- Foot plate of a ball-screw lift inside a robot's column. It locates screw, guide rods and motor to one another.
- Datum: screw axis; x points rearward.
- Below: four legs with M6 threads at (±50, ±76).
- On top:
  - bearing housing with a spigot 39.94 mm in diameter and 4 deep, held by four M5 screws on a 49 mm circle at 45°
  - two 20 mm rods at (0, ±66), with M8 threads in their lower ends
  - two M8 studs at (±47, 0); an M12 sensor at (44, −48)
  - motor with its shaft down at (−158.85, 0): 50 mm pilot, four M5 screws on a 70 mm circle at 45°, which pass through to a loose nut plate, 64 mm square, underneath. It must move 1.5 mm out and 7 mm in, for the belt.
- Room: x −215 to 91, y ±96, but for upright cables, up to 8 mm thick, at (77, −66), (77, −30), (77, 0), (−154, 74) and (−189, 74).
- Load: 2,700 N down the screw at the motor's peak.
- 60 a year.

If screw and rods aren't parallel the lift binds, so all three seats belong in one rigid plate, bored in one set-up. I mill it from 6061-T6, finished to 15 mm.

The screw's load bends the plate between legs 152 mm apart: 2,700 x 152 / 4 = 103 N m. Through the middle bore and stud holes 72 mm of width remains, which gives 38 MPa.

The housing's bore is 40 mm. The rods sit in seats of 20.02 mm, 8 mm deep. The 7 mm left below, with a 9 mm hole, lets an M8 screw pull each rod down on its end. Chamfers of 0.4 mm lead the parts in.

An arm 90 mm wide reaches forward to the motor. Its pilot opening and four screw holes are slots, each with 8.5 mm of travel, so the motor slides straight towards the screw without turning.

The part in FreeCAD (millimetres):

```python
"""Lift base."""

import math
import FreeCAD as App
import Part
from FreeCAD import Vector


def grid(xs, ys):
    return [(x, y) for x in xs for y in ys]


def corners(x, y):
    return grid((-x, x), (-y, y))


def circle(d, n, start=0):
    return [(d / 2 * math.cos(a), d / 2 * math.sin(a)) for a in (math.radians(start + 360 * k / n) for k in range(n))]


def moved(points, dx, dy):
    return [(x + dx, y + dy) for x, y in points]


CLEAR = {3: 3.4, 4: 4.5, 5: 5.5, 6: 6.6, 8: 9, 10: 11, 12: 13.5}  # ISO 273 clearance holes
LEAD_IN = 0.4
BASE_T = 15
BASE_X, BASE_Y, BASE_NECK = (-200, 64), 88, (-64, 45)
BASE_LEGS = corners(50, 76)
ROD_Y = 66
ROD_D = 20
ROD_SEAT = 8
RODS, STOPS, FLAG = [(0, -ROD_Y), (0, ROD_Y)], [(-47, 0), (47, 0)], (44, -48)
THRUST_SPIGOT = 40
THRUST_SCREWS = circle(49, 4, 45)
LIFT_SERVO = dict(pilot=50, bolts=70)
LIFT_BELT_C = 158.85
MOTOR_SLIDE = (-1.5, 7)  # out to tighten the belt, and in to pass it over the pulley's flange


def outline(*points):
    """A closed outline. The third number rounds that corner."""
    arcs = []
    for i, (x, y, r) in enumerate(points):
        corner = Vector(x, y, 0)
        before = (Vector(*points[i - 1][:2], 0) - corner).normalize()
        after = (Vector(*points[(i + 1) % len(points)][:2], 0) - corner).normalize()
        half = before.getAngle(after) / 2
        setback = r / math.tan(half)
        middle = (before + after).normalize() * (r / math.sin(half) - r)
        arcs.append((corner + before * setback, corner + middle, corner + after * setback))
    edges = []
    for i, (start, middle, end) in enumerate(arcs):
        edges.append(Part.LineSegment(arcs[i - 1][2], start).toShape())
        edges.append(Part.Arc(start, middle, end).toShape())
    return Part.Face(Part.Wire(edges))


def holes(part, points, d, top=500, depth=1000):
    return part.cut([Part.makeCylinder(d / 2, depth, Vector(x, y, top - depth)) for x, y in points])


def lead_in(part, points, d, z):
    """The chamfer at the mouth of a milled seat."""
    return part.cut([
        Part.makeCone(d / 2 - LEAD_IN, d / 2 + LEAD_IN, 2 * LEAD_IN, Vector(x, y, z - 2 * LEAD_IN))
        for x, y in points
    ])


def lift_motor_screws():
    return moved(circle(LIFT_SERVO["bolts"], 4, 45), -LIFT_BELT_C, 0)


def motor_slot(x, y, wide):
    r = wide / 2
    x0, x1 = x + MOTOR_SLIDE[0], x + MOTOR_SLIDE[1]
    a, b = Vector(x0, y - r, 0), Vector(x1, y - r, 0)
    c, d = Vector(x1, y + r, 0), Vector(x0, y + r, 0)
    slot = Part.Wire([
        Part.LineSegment(a, b).toShape(),
        Part.Arc(b, Vector(x1 + r, y, 0), c).toShape(),
        Part.LineSegment(c, d).toShape(),
        Part.Arc(d, Vector(x0 - r, y, 0), a).toShape(),
    ])
    return Part.Face(slot).extrude(Vector(0, 0, BASE_T))


edge = [(BASE_X[1], BASE_Y, 8), (BASE_NECK[0], BASE_Y, 8), (BASE_NECK[0], BASE_NECK[1], 12), (BASE_X[0], BASE_NECK[1], 8)]
base = outline(*edge, *[(x, -y, r) for x, y, r in edge[::-1]]).extrude(Vector(0, 0, BASE_T))
base = holes(base, [(0, 0)], THRUST_SPIGOT)
base = holes(base, RODS, ROD_D + 0.02, BASE_T, ROD_SEAT)
base = lead_in(base, [(0, 0)], THRUST_SPIGOT, BASE_T)
base = lead_in(base, RODS, ROD_D + 0.02, BASE_T)
base = holes(base, RODS, CLEAR[8])
base = holes(base, BASE_LEGS, CLEAR[6])
base = holes(base, STOPS, 8)
base = holes(base, [FLAG], 12)
base = holes(base, THRUST_SCREWS, 5)
base = base.cut(motor_slot(-LIFT_BELT_C, 0, LIFT_SERVO["pilot"] + 0.2))
base = base.cut([motor_slot(x, y, CLEAR[5]) for x, y in lift_motor_screws()])

result = base
Part.show(result)
```
